- Final gear of a toy robot; it turns the shaft that carries both arms.
- Datum: the shaft's axis, z along it.
- Shaft: steel hexagon, 3 mm across flats, from a round shoulder of 3.5 mm at z 4.2 outward. A coupling's flange closes the space at z 8.9.
- Pinion: acetal, 10 teeth, module 0.5, 20°, shift +0.3, axis 12 mm away, z 3.9 to 8.5. Ratio wanted: 3.8.
- A housing boss of radius 2.3 mm stands on the pinion's axis beyond z 8.7; other gears turn below z 4. Nearest wall: 11 mm from the shaft.
- Torque: 0.05 N m running, 0.2 N m at most; 86 rpm; greased.
- It has to go on by hand, with no press.
- 60,000 a year.

At 0.2 N m the teeth carry 0.2 / 0.0095 = 21 N, so the face should be as wide as the gap allows: 4 mm, from z 4.4 to 8.4. A ratio of 3.8 gives 38 teeth, with a shift of −0.3 to suit the pinion.

PA6 pairs well with the acetal pinion and is tough at the tooth root. Injection moulding forms the hexagon bore directly.

That bore is 3.04 mm across flats, so the gear slides on. The hub fills the space from shoulder to flange, 4.7 mm, and needs no clip. Bearing on half of each flat, the full torque gives about 200 / (6 × 4.1 × 0.43) = 19 MPa.

The hub is 7.4 mm across. Between it and the rim I core both faces to a 1.4 mm web, which keeps the thickness even and the teeth round as they cool.

The model, in CadQuery:

```python
"""Output gear."""

import math
import cadquery as cq

DRAFT = 0.6  # degrees, on the hub's sides; the teeth and the bore are straight
GAP = 0.1  # lead-in of the hexagon bore
SLIP = 0.04  # across the flats of a hexagon bore that slides on steel
MODULE, PRESSURE_ANGLE, SHIFT, BACKLASH = 0.5, 20, 0.3, 0.1
STAGES = [(10, 38), (13, 35), (10, 38)]  # teeth of pinion and wheel, from the crown gear to the output
SHAFT_AF = 3
GEAR_WEB, GEAR_RIM_D, GEAR_HUB_WALL = 1.4, 13.6, 1.1
OUTPUT_GEAR = (4.2, 4.4, 8.4, 8.9)  # ends of the hub, and the wheel's faces between them


def tan(degrees):
    return math.tan(math.radians(degrees))


def polar(radius, degrees):
    return radius * math.cos(math.radians(degrees)), radius * math.sin(math.radians(degrees))


def post(diameter, start, end, angle=DRAFT):
    """A round post or core pin on the Z axis, of that diameter at its start."""
    height = abs(end - start)
    tip = diameter / 2 - height * tan(angle)
    cone = cq.Solid.makeCone(diameter / 2, tip, height, cq.Vector(0, 0, start), cq.Vector(0, 0, end - start))
    return cq.Workplane(obj=cone)


def hexagon(across_flats, start):
    return cq.Workplane("XY", origin=(0, 0, start)).polygon(6, across_flats / math.cos(math.radians(30)))


def involute(angle):
    return math.tan(angle) - angle


def tooth_half_angle(teeth, shift, radius):
    """Half the angle that an involute tooth spans at that radius."""
    pressure, pitch = math.radians(PRESSURE_ANGLE), MODULE * teeth / 2
    thick = MODULE * (math.pi / 2 + 2 * shift * math.tan(pressure)) - BACKLASH / 2
    return thick / 2 / pitch + involute(pressure) - involute(math.acos(min(pitch * math.cos(pressure) / radius, 1)))


def spur(teeth, shift, start):
    """An involute gear's outline, with round roots. A pinion has a tooth toward -Y, and a wheel a gap toward +Y."""
    pitch = MODULE * teeth / 2
    root, base, tip = pitch + MODULE * (shift - 1.25), polar(pitch, PRESSURE_ANGLE)[0], pitch + MODULE * (shift + 1)
    step = 360 / teeth
    first = -90 if shift > 0 else 90 + step / 2

    def flank(middle, side, radius):
        return polar(radius, middle + side * math.degrees(tooth_half_angle(teeth, shift, radius)))

    gear = cq.Workplane("XY", origin=(0, 0, start)).moveTo(*flank(first, -1, base))
    for k in range(teeth):
        middle = first + step * k
        gear = (
            gear.threePointArc(flank(middle, -1, (base + tip) / 2), flank(middle, -1, tip))
            .lineTo(*flank(middle, 1, tip))
            .threePointArc(flank(middle, 1, (base + tip) / 2), flank(middle, 1, base))
            .threePointArc(polar(root, middle + step / 2), flank(middle + step, -1, base))
        )
    return gear.close()


def shaft_seat(start, end, lead):
    """A hexagon bore for the output shaft, with a lead-in at its start."""
    seat = hexagon(SHAFT_AF + SLIP, start).extrude(end - start)
    return seat.union(hexagon(SHAFT_AF + SLIP + 2 * lead, start).extrude(lead, taper=45))


def gear_wheel(teeth, hub, hub_start, start, end, hub_end):
    """A wheel of the spur train with its hub, and a web that is cored from both sides."""
    core = (end - start - GEAR_WEB) / 2
    wheel = spur(teeth, -SHIFT, start).extrude(end - start)
    for face, way in ((start, 1), (end, -1)):
        wheel = wheel.cut(post(GEAR_RIM_D, face, face + way * core, 5))
    for tip in (hub_start, hub_end):
        wheel = wheel.union(post(hub, (start + end) / 2, tip))
    return wheel


result = gear_wheel(STAGES[2][1], SHAFT_AF + 4 * GEAR_HUB_WALL, *OUTPUT_GEAR).cut(
    shaft_seat(OUTPUT_GEAR[0], OUTPUT_GEAR[-1], GAP)
)
```
